A toy robot wears a small bright ornament in the middle of its chest, and we need 60,000 of them a year. It sits on a flat, raised seat of the ABS chest plate, about 16 mm wide and 11 mm high, which has a round hole of 2.5 mm, about 3 mm deep, 1.5 mm above the ornament's centre. Children will pick at it indoors: it must give fingers no edge to pull by, and must still stay on if 90 N ever gets hold of it.

Small and purely decorative, this is a moulded piece in silver ABS. The colour goes through, so scratches don't show as they would on plating, and ABS cements well to the ABS plate.

The shape is a hexagon, 9.4 mm over its corners, which leaves a rim of the seat visible all round. It is only 1.2 mm thick, and its sides slope in by 30°, so a fingernail slides off. The slopes also serve as draft.

A 2.4 mm peg, 2.4 mm long, enters the plate's hole and places the piece while the cement sets. It stands 1.5 mm above the centre to match the hole. A single round peg doesn't stop rotation, so the hexagon has to be set straight by eye or in a jig.

Round the peg's hole, the back has 52 mm² to cement. A 90 N pull would load it with 90 / 52 = 1.7 MPa, if it is cemented all over.

The mould parts at the flat back, with the gate at a corner.

The model, in CadQuery:

```python
"""Jewel."""

import cadquery as cq

PEG_D = 2.4

jewel = cq.Workplane("XZ").polygon(6, 2 * 4.7).extrude(1.2, taper=30)
peg = cq.Workplane("XZ").center(0, 1.5).circle(PEG_D / 2).extrude(-2.4)

result = jewel.union(peg)
```
